Hardened pins of 1.588 mm carry the gears of a small servo, and their ends stand in walls of glass-filled nylon that should see no more than 40 MPa. Design the piece between pin and wall: for moments the pin pushes sideways with up to 265 N, a gear on the pin rubs lightly against the piece's face, and that face must stand 0.1 mm clear of the plastic boss, which is 7.6 mm across and lets the piece in by at most 1.8 mm. The pin is pushed in by hand during assembly, and 90,000 pieces are needed a year.

The pin's load has to spread over more plastic. The bush sits 1.6 mm deep, but its end chamfer takes 0.3 mm of that, so 1.3 mm bears. There 40 MPa asks for 265 / (40 × 1.3) = 5.1 mm of diameter. I take 5.5 mm, which gives 37 MPa and still leaves about 1 mm of plastic round it. The height is 1.7 mm, with 0.1 mm standing proud as the thrust face.

Brass C360 runs well against a greased gear and turns quickly from bar, which suits a small round piece in this number. The bore is reamed to 1.6 mm, so the pin slides in with 0.012 mm of play and hardly tilts.

The thrust face has a 0.3 mm countersink that leads the pin in when it can't be seen. The other end has a 0.3 mm chamfer, which starts the bush straight in its seat.

The model, in CadQuery:

```python
"""Pin bush."""

import cadquery as cq

FINE_EDGE = 0.1
LEAD_IN = 0.3
PIN_BORE = 1.6
BUSH_D = 5.5
BUSH_H = 1.7

bush = (
    cq.Workplane("XY")
    .circle(BUSH_D / 2)
    .extrude(BUSH_H)
    .faces("<Z")
    .chamfer(FINE_EDGE)
    .faces(">Z")
    .chamfer(LEAD_IN)
    .faces("<Z")
    .workplane()
    .cskHole(PIN_BORE, PIN_BORE + 2 * LEAD_IN, 90)
)

result = bush
```
